Needed: 400 hubs a year for the drive wheels of an indoor robot. A soft tyre is moulded straight onto each.

Datum: the wheel's middle plane, on its axis; plus is outboard.

- Tyre: 150 mm outside, 40 mm wide, 7 mm thick. It must not creep round or sideways.
- Axle: 20 mm k6, with a 6 × 6 × 14 mm round-ended key, its middle at +8 mm and its top 12.5 mm from the axis. The axle ends at +17.5 mm.
- Clamping: between a 26 mm spacer, whose face is the datum plane, and a 34 mm washer held by a screw in the axle's end.
- Inboard stands a bearing housing, 66 mm across, whose screw heads reach to -2 mm.
- Loads: 15 Nm peak torque; at worst 740 N down.
- Speed: 165 rpm.
- Keep it light.

Rim and bore must run true to each other, so the hub is turned from a sawn disc of 6061-T6 with both cut in one chucking. The keyway is broached afterwards.

The bearing housing takes up the room inboard of the middle plane. The web therefore starts at the datum and runs 18 mm outboard, while the rim reaches back over the housing. At 18 mm the web also ends 0.5 mm past the axle, so the washer clamps the hub and not the axle's end.

The key's flat flank is 8 mm long and stands 2.5 mm into the hub. At 15 Nm it presses with 1,500 N, or 75 MPa, which this alloy bears.

The rim is 136 mm across and 5 mm thick. Three grooves, 4 mm wide and 1.5 mm deep, lock the tyre against sliding off sideways; the moulded bond keeps it from turning. Six 24 mm holes lighten the web and leave 18 mm between them.

CAD program (CadQuery, mm):

```python
"""Wheel hub."""

import cadquery as cq

WHEEL_D = 150
WHEEL_W = 40
TREAD = 7
BEARING_D = 20
JOURNAL_D = BEARING_D + 0.01  # the axle, k6
HUB_WEB = 18
HUB_HOLES = 6
HUB_HOLE_D = 24
HUB_PCD = 84
KEY_W = 6

HUB_D, HUB_BORE, HUB_RIM, HUB_KEYWAY = WHEEL_D - 2 * TREAD, JOURNAL_D + 0.03, 5, 12.8
RIM_GROOVES, RIM_GROOVE = (-12, 0, 12), (4, 1.5)  # the tread keys into them: places, width and depth

r, rim, bore, half = HUB_D / 2, HUB_D / 2 - HUB_RIM, HUB_BORE / 2, WHEEL_W / 2
hub = (
    cq.Workplane("XZ")
    .polyline([
        (bore + 0.5, 0), (rim - 2, 0), (rim, -2), (rim, -half), (r - 1, -half), (r, 1 - half),
        (r, half - 1), (r - 1, half), (rim, half), (rim - 2, HUB_WEB),
        (bore + 0.5, HUB_WEB), (bore, HUB_WEB - 0.5), (bore, 0.5),
    ])
    .close()
    .revolve(360, (0, 0, 0), (0, 1, 0))
)

for z in RIM_GROOVES:
    hub = hub.cut(
        cq.Workplane("XY", origin=(0, 0, z - RIM_GROOVE[0] / 2))
        .circle(WHEEL_D / 2)
        .circle(HUB_D / 2 - RIM_GROOVE[1])
        .extrude(RIM_GROOVE[0])
    )

hub = hub.cut(
    cq.Workplane("XY")
    .polarArray(HUB_PCD / 2, 0, 360, HUB_HOLES)
    .circle(HUB_HOLE_D / 2)
    .extrude(HUB_WEB)
)
hub = hub.cut(cq.Workplane("XY").box(HUB_KEYWAY, KEY_W, HUB_WEB, centered=(False, True, False)))

result = hub
```
